Design the right-hand cheek that joins a crawler's camera carrier to its lifting link and actuator. A left-hand cheek shares the load. Measure back from the carrier plate's rear face, up from the camera axis, and right from the centre plane.

- Link pin: 10 mm, 49 back, 46 up. The link's bush flange ends 23.2 mm to the right.
- Actuator pin: 10 mm, 57 back, 107 up. The rod eye's bush flange ends 12.1 mm to the right.
- Both pins end 33.3 mm to the right, under clamping washers.
- The plate has M5 clearance holes 28 and 52 up, and 4 mm locating pins 40 and 66 up, the upper one a diamond pin, standing out 5.5 mm. All lie 28.3 mm to the right.
- Force on the actuator pin: 600 N, mainly toward the plate when folded.
- The pipe wall allows nothing above 122 mm.
- Used under water. Yearly need: 60.

Two pins 61.5 mm apart must stay parallel to each other and to the carrier plate. One milled piece of 6061 does that, with both bores reamed from the same side.

The cheek is a 10 mm plate whose inner face stands 23.3 mm from the centre, leaving 0.1 mm beside the link's bush. The rod eye is narrower than the link, so a 21 mm boss reaches in to 12.2 mm. It supports the pin close to its load.

The foot stands on the carrier from 20 to 75 mm up. The actuator's moment is at most 600 × 0.0615 = 37 N m. Tipping about the foot's upper edge, that alone puts about 630 N on the lower M5 screw. With the link's pull it is about 1,000 N, in a thread 14 mm deep. The two locating pins set the position, so the screws only clamp. The top ends at 117.5 mm, inside the pipe limit.

The model, in build123d:

```python
"""Right ear. x runs left from the centre plane, y back from the carrier plate's front face (its rear face is at y = 19), z up from the camera axis."""

import math
from functools import cache
from build123d import *

PITCH = {2: 0.4, 2.5: 0.45, 3: 0.5, 4: 0.7, 5: 0.8, 6: 1, 8: 1.25, 10: 1.5, 12: 1.75}
LEAD_IN = 0.5
PIN_D = 10
FLANGE_T = 1
END_PLAY = 0.1
GAP = FLANGE_T + END_PLAY
MAST_X = 22.2
FOOT_X = 11.1
FRONT_PIVOT, REAR_PIVOT = (-48, 76), (115, 179)
EYE_R = 10.5
FOOT_PIN = (-95, -57)
CARRIER_T = 19
TOP_PIN = (FOOT_PIN[0] + REAR_PIVOT[0] - FRONT_PIVOT[0], FOOT_PIN[1] + REAR_PIVOT[1] - FRONT_PIVOT[1])
CRANK_PIN = (TOP_PIN[0] + 8, TOP_PIN[1] + 61)
EAR_T = 10
EAR_SCREWS = (28, 52)
EAR_DOWELS = (40, 66)
EAR_X = MAST_X + GAP + EAR_T
X, Y, Z, CUT = Vector(1, 0, 0), Vector(0, 1, 0), Vector(0, 0, 1), Mode.SUBTRACT


def at(point, way=Z, x_dir=None):
    """A place whose z points along way."""
    return Location(Plane(origin=point, z_dir=way, x_dir=x_dir or (Y if abs(Vector(way).X) > 0.9 else X - Vector(way) * Vector(way).X)))


def joined(bends):
    """The face inside a ring of arcs (start, middle, end) with straight lines between them."""
    edges = []
    for (a, m, b), (c, _, _) in zip(bends, bends[1:] + bends[:1]):
        straight = (b - c).length > 1e-4
        if (a - b).length > 1e-4:
            edges.append(Edge.make_three_point_arc(a, m, b if straight else c))
        if straight:
            edges.append(Edge.make_line(b, c))
    with BuildSketch() as sketch:
        make_face(edges)
    return sketch.sketch


def outline(*corners):
    """A polygon of corners (u, v), or (u, v, radius) where one is rounded."""
    points, bends = [Vector(c[0], c[1]) for c in corners], []
    for k, (p, corner) in enumerate(zip(points, corners)):
        if len(corner) == 2:
            bends.append((p, p, p))
            continue
        a, b, r = (points[k - 1] - p).normalized(), (points[(k + 1) % len(points)] - p).normalized(), corner[2]
        half = math.acos(a.dot(b)) / 2
        bends.append((p + a * (r / math.tan(half)), p + (a + b).normalized() * (r / math.sin(half) - r), p + b * (r / math.tan(half))))
    return joined(bends)


def wrap(*circles):
    """A band led anticlockwise round circles (u, v, radius); a negative radius makes a hollow, 0 a corner."""
    normals, bends = [], []
    for (u, v, r), (p, q, s) in zip(circles, circles[1:] + circles[:1]):
        normals.append(math.atan2(q - v, p - u) - math.acos(max(-1, min(1, (r - s) / math.hypot(p - u, q - v)))))
    for k, (u, v, r) in enumerate(circles):
        start, turn = normals[k - 1], (normals[k] - normals[k - 1]) % math.tau - (math.tau if r < 0 else 0)
        bends.append(tuple(Vector(u + r * math.cos(start + f * turn), v + r * math.sin(start + f * turn)) for f in (0, 0.5, 1)))
    return joined(bends)


def disc(r, *centres):
    with BuildSketch() as sketch:
        with Locations(*(centres or [(0, 0)])):
            Circle(r)
    return sketch.sketch


def along_x(sketch, a, b, mode=Mode.ADD):
    """Extrudes a sketch in y and z from x = a to b."""
    extrude(Plane.YZ.offset(a) * sketch, amount=b - a, dir=X, mode=mode)


def turned(*corners, axis=Axis.Z, mode=Mode.ADD):
    """Revolves an outline of (radius, place along the axis)."""
    revolve((Plane.XZ if axis == Axis.Z else Plane.XY) * outline(*corners), axis, mode=mode)


@cache
def cutter(*profile):
    with BuildPart() as tool:
        turned((0, profile[0][1]), *profile, *([(0, profile[-1][1])] if profile[-1][0] else []))
    return tool.part


def sunk(points, way, *profile):
    """Cuts a hole of (radius, depth) steps at each point, going in along way."""
    add([at(p, way) * cutter(*profile) for p in points], mode=CUT)


def point_of(d):
    return d / 2 * math.tan(math.radians(20))


def bored(points, way, d, depth, through=False):
    """A seat with a lead-in, at both ends if it goes through."""
    r = d / 2
    sunk(points, way, (r + LEAD_IN, 0), (r, LEAD_IN), *([(r, depth - LEAD_IN), (r + LEAD_IN, depth)] if through else [(r, depth)]))


def dowelled(points, way, d, depth):
    sunk(points, way, (d / 2 + 0.3, 0), (d / 2, 0.3), (d / 2, depth), (d / 2 - 0.1, depth), (d / 2 - 0.1, depth + 0.8), (0, depth + 0.8 + point_of(d - 0.2)))


def tapped(points, way, d, depth, pitch=None):
    """A blind thread; the tap drill goes two pitches deeper."""
    pitch = pitch or PITCH[d]
    core, end = round(d - pitch + 0.01, 1), depth + 2 * pitch
    sunk(points, way, (d / 2, 0), (d / 2, depth), (core / 2, depth), (core / 2, end), (0, end + point_of(core)))


def ear_features(s):
    """A cheek for the rear link, with a boss that reaches in to the rod's eye."""
    inner, boss = EAR_X - EAR_T, FOOT_X + GAP
    along_x(wrap((CARRIER_T, 20, 0), (TOP_PIN[0], TOP_PIN[1] - 4, 17), (*CRANK_PIN, EYE_R), (CARRIER_T + 4, 98, -22), (CARRIER_T, 75, 0)), s * inner, s * EAR_X)
    along_x(disc(EYE_R, CRANK_PIN), s * boss, s * inner)
    bored([(s * EAR_X, *TOP_PIN)], X * -s, PIN_D, EAR_T, through=True)
    bored([(s * EAR_X, *CRANK_PIN)], X * -s, PIN_D, EAR_X - boss, through=True)
    tapped([(s * (EAR_X - EAR_T / 2), CARRIER_T, z) for z in EAR_SCREWS], Y, 5, 14)
    dowelled([(s * (EAR_X - EAR_T / 2), CARRIER_T, z) for z in EAR_DOWELS], Y, 4, 6)


with BuildPart() as p:
    ear_features(-1)

result = p.part
```
